The suction pipe of a refrigerated incubator runs cold through a service space at room temperature, up to 30 °C. It needs insulation, so that it neither drips on the wiring nearby nor picks up needless heat.

The copper pipe is 9.525 mm across. From the centre of the elbow fitting at its top it runs 85 mm left, 702 mm down and 155 mm forward, with two bends of 30 mm centre-line radius. The fitting is 11.1 mm across and covers the first 14 mm. The last 10 mm are a brazed joint. A 1.8 mm capillary is soldered along 430 mm of the upright run, on the side toward the rear cover.

The pipe's centre lies 23 mm from the insulated wall and 15 mm from the removable rear cover. Both ends of the pipe are joined before the insulation goes on. We need 1,000 sets a year.

Room air must not reach the cold copper, or its moisture will condense there. Closed-cell foam tube keeps it out and is soft enough to follow the pipe's bends and yield round the capillary. Since both pipe ends are already joined, the tube is slit, laid round the pipe and glued shut.

The rear cover limits the thickness. With the pipe's centre 15 mm away, nothing over 30 mm across would fit. I chose 26 mm, which gives an 8.2 mm wall and leaves 2 mm, so the cover comes off without rubbing. Over the capillary the foam can bulge by up to 1.8 mm, which still leaves 0.2 mm.

The bore matches the 9.525 mm pipe, so little air space is left along it. The upper end overlaps the fitting by 7 mm, which covers the pipe right up to it. The lower end covers the brazed joint too, since 10 mm of cold metal left bare there would drip. Along the bends that makes 78 + 702 + 155 - 26 = 909 mm of tube.

The tube can't follow the fitting's tight elbow, and the rest of that cold metal would drip if left bare. I therefore wrap it in two turns of 3 mm closed-cell foam tape, for which the 9 mm between it and the cover is enough. The tape goes on before the tube, whose end leaves only 1.4 mm beside the elbow's leg toward the wall. The soft tube is then pushed up against the tape, which squeezes it about 5 mm shorter and still leaves it 2 mm over the fitting.

The part in OpenSCAD (millimetres):

```openscad
// Lagging.

$fn = 96;
eps = 0.01;

T_BASE = 2.28;
BASE_Z = 70;
LINER_Z = 750;
TUBE = 9.525;
SOCKET = 10;
TUBE_END = 188;
TAIL_X = 212;
TAIL_Y = 558;
ELBOW_LEG = TAIL_X - TUBE_END + SOCKET;
ACCUMULATOR = [25, 120];
ACCUMULATOR_UP = 20;
TAIL_UP = ACCUMULATOR_UP + ACCUMULATOR[1] - SOCKET + ELBOW_LEG;
UNIT_AT = [0, 230, BASE_Z + T_BASE];
SUCTION_PORT = [127, 190, 140];
FITTING_R = 7;
FITTING_AT = [TAIL_X, TAIL_Y + FITTING_R, LINER_Z + TAIL_UP];
SUCTION_END = UNIT_AT + SUCTION_PORT - [0, SOCKET, 0] - FITTING_AT;
SUCTION_R = 30;
LAGGING_D = 26;
LAGGING_PATH = [
    [-FITTING_R, 0, 0],  // as cut; the tape on the elbow squeezes it about 5 shorter
    [SUCTION_END.x, 0, 0],
    [SUCTION_END.x, 0, SUCTION_END.z],
    SUCTION_END  // covers the brazed joint
];
corners = LAGGING_PATH;
radius = SUCTION_R;
d = LAGGING_D;
wall = (LAGGING_D - TUBE) / 2;

// quarter bend about the origin, from +x to +y
module bend(d) {
    rotate_extrude(angle = 90)
        translate([radius, 0])
            circle(d = d);
}

// round bar along the path, longer by over at both ends
module rod(d, over = 0) {
    // along x, from the fitting
    translate([corners[1].x + radius - eps, 0, 0])
        rotate([0, 90, 0])
            cylinder(d = d, h = corners[0].x - corners[1].x - radius + eps + over);

    translate(corners[1] + [radius, 0, -radius])
        rotate([90, 0, 0])
            rotate([0, 0, 90])
                bend(d);

    // down
    translate(corners[2] + [0, 0, radius - eps])
        cylinder(d = d, h = corners[1].z - corners[2].z - 2 * radius + 2 * eps);

    translate(corners[2] + [0, -radius, radius])
        rotate([0, 90, 0])
            bend(d);

    // along y, over the joint at the suction port
    translate(corners[2] + [0, -radius + eps, 0])
        rotate([90, 0, 0])
            cylinder(d = d, h = corners[2].y - corners[3].y - radius + eps + over);
}

difference() {
    rod(d);
    rod(d - 2 * wall, over = 1);
}
```
